We need the belly cover of a small racing drone, opened by hand for every battery change. The craft also stands and lands on it, at up to 250 N.

Heights count from the craft's centre. The body's flat rim lies at −21 mm, between radii of 41.5 and 45 mm. At the rear is a keyway 9.4 mm wide, its back wall 41.1 mm from the axis. A captive M3 thumb screw comes through that wall at −15 mm. At the front, also at −15 mm, a boss of 7.5 mm diameter stands into the opening, to 37.8 mm from the axis. On each flank a sprung catch, 11 mm wide, is held to the cover by two M2 screws, 5.2 mm apart at −26.2 mm, on a face 45.5 mm from the axis. The seal is a sponge ring of 43 mm mean radius, 1.8 mm wide and 2 mm thick, to be squeezed by 30%. The battery's plug hangs down to −32.3 mm. IP54; it must fit one way round only. Yearly need: 300.

The cover is a bowl with a key, a groove and screw seats, so I sinter it in PA12 and need no tool. Its floor is 1.7 mm thick and lies 43 mm below the centre, which leaves 9 mm under the plug. A flat of 34 mm diameter makes the foot.

The seal must end at 1.4 mm. I sink it 1.1 mm into a 2 mm wide groove and let the lip stop 0.3 mm short of the rim, so the cover rests on the seal and the catches can be pressed past their barbs.

Four short lugs centre it in the opening with 0.3 mm of play. At the rear a 9 mm tab enters the keyway with 0.2 mm a side. It tapers to 3.4 mm at the top, so it finds its way in and pushes a loose thumb screw back. An M3 insert in the tab then takes that screw. If the cover is turned half round, the tab strikes the front boss, which overlaps it by 3.1 mm. Flat pads on the flanks hold M2 inserts for the catches.

The model, in CadQuery:

```python
"""Hatch."""

import cadquery as cq

CENTRE_Z = 43
WALL = 1.7
RIM_Z, RIM_R, OPENING_R = -21, 45, 41.5
M2_INSERT_D = 3
M3_INSERT_D = 4
PRINT_PLAY = 0.3  # a side, where a sintered face meets another piece
HATCH_EDGE, HATCH_BULGE, HATCH_FLAT_R = (44.2, -25.5), (33.6, -36.5), 17
LUG_R, LUG_T, LUG_ARC, LUG_H, LUG_LEAD = OPENING_R - PRINT_PLAY, 2.4, 14, 4, 1.5
HATCH_INSIDE = [(LUG_R, -26.5), (31, -36.2), (16.6, WALL - CENTRE_Z)]
LIP_Z = RIM_Z - PRINT_PLAY  # the hatch floats on its seal, and is pressed this much further for the barbs to snap
SEAL_R = 43
SEAL_GROOVE_W = 2
SEAL_GROOVE_H = 1.1
KNOB_Z = -15
TAB_W, TAB_T, TAB_Y, TAB_SHOULDER_Z, TAB_TOP_Z, TAB_LEAD = 9, 4.6, 40.9, -12, -7, 2.8
CATCH_W = 11
CATCH_PAD_X = 45.5
CATCH_FOOT_Z = -29.6
CATCH_SCREW_Z = -26.2
CATCH_SCREW_PITCH = 5.2
CATCH_SCREWS = [(side * CATCH_SCREW_PITCH / 2, 0) for side in (1, -1)]

room = (
    cq.Workplane("XZ")
    .moveTo(*HATCH_INSIDE[0])
    .threePointArc(*HATCH_INSIDE[1:])
    .lineTo(0, WALL - CENTRE_Z)
    .lineTo(0, RIM_Z + 1)
    .lineTo(LUG_R, RIM_Z + 1)
    .close()
    .revolve(360, (0, 0), (0, 1))
    .cut(
        cq.Workplane("XY")
        .box(TAB_W, 8, 30, centered=(True, False, True))
        .translate((0, TAB_Y - TAB_T, RIM_Z))
    )
)

lug = (
    cq.Workplane("XZ")
    .polyline([
        (LUG_R - LUG_T, RIM_Z + LUG_H),
        (LUG_R - LUG_LEAD, RIM_Z + LUG_H),
        (LUG_R, RIM_Z + LUG_H - 1.6 * LUG_LEAD),
        (LUG_R, LIP_Z),
        (LUG_R + 0.5, LIP_Z),
        (LUG_R + 0.5, RIM_Z - 6),
        (LUG_R - LUG_T, RIM_Z - 9),
    ])
    .close()
    .revolve(LUG_ARC, (0, 0), (0, 1))
)

hatch = (
    cq.Workplane("XZ")
    .moveTo(*HATCH_EDGE)
    .threePointArc(HATCH_BULGE, (HATCH_FLAT_R, -CENTRE_Z))
    .lineTo(0, -CENTRE_Z)
    .lineTo(0, LIP_Z)
    .lineTo(RIM_R, LIP_Z)
    .close()
    .revolve(360, (0, 0), (0, 1))
)

# Pads for the catches
pads = (
    cq.Workplane("XY")
    .box(2 * CATCH_PAD_X, CATCH_W, LIP_Z - CATCH_FOOT_Z, centered=(True, True, False))
    .translate((0, 0, CATCH_FOOT_Z))
)
hatch = hatch.union(pads).cut(room)

seal_groove = (
    cq.Workplane("XY", origin=(0, 0, LIP_Z))
    .circle(SEAL_R + SEAL_GROOVE_W / 2)
    .circle(SEAL_R - SEAL_GROOVE_W / 2)
    .extrude(-SEAL_GROOVE_H)
)
hatch = hatch.cut(seal_groove)

# Four lugs centre it in the rim; the tapered tab keys it, pushes the loose thumb screw back, and then takes it
for turn in (0, 90, 180, 270):
    hatch = hatch.union(lug.rotate((0, 0, 0), (0, 0, 1), 45 - LUG_ARC / 2 + turn))

tab = (
    cq.Workplane("XY", origin=(0, TAB_Y - TAB_T, LIP_Z))
    .moveTo(0, TAB_T / 2)
    .rect(TAB_W, TAB_T)
    .workplane(offset=TAB_SHOULDER_Z - LIP_Z)
    .moveTo(0, TAB_T / 2)
    .rect(TAB_W, TAB_T)
    .workplane(offset=TAB_TOP_Z - TAB_SHOULDER_Z)
    .moveTo(0, (TAB_T - TAB_LEAD) / 2)
    .rect(TAB_W - 2 * TAB_LEAD, TAB_T - TAB_LEAD)
    .loft(ruled=True)
)
knob_hole = (
    cq.Workplane("XZ", origin=(0, TAB_Y, KNOB_Z))
    .circle(M3_INSERT_D / 2)
    .extrude(TAB_T)
)
hatch = hatch.union(tab).cut(knob_hole)

catch_holes = (
    cq.Workplane("YZ", origin=(CATCH_PAD_X, 0, CATCH_SCREW_Z))
    .pushPoints(CATCH_SCREWS)
    .circle(M2_INSERT_D / 2)
    .extrude(-3.5)
)
hatch = hatch.cut(catch_holes).cut(catch_holes.mirror("YZ"))

result = hatch
```
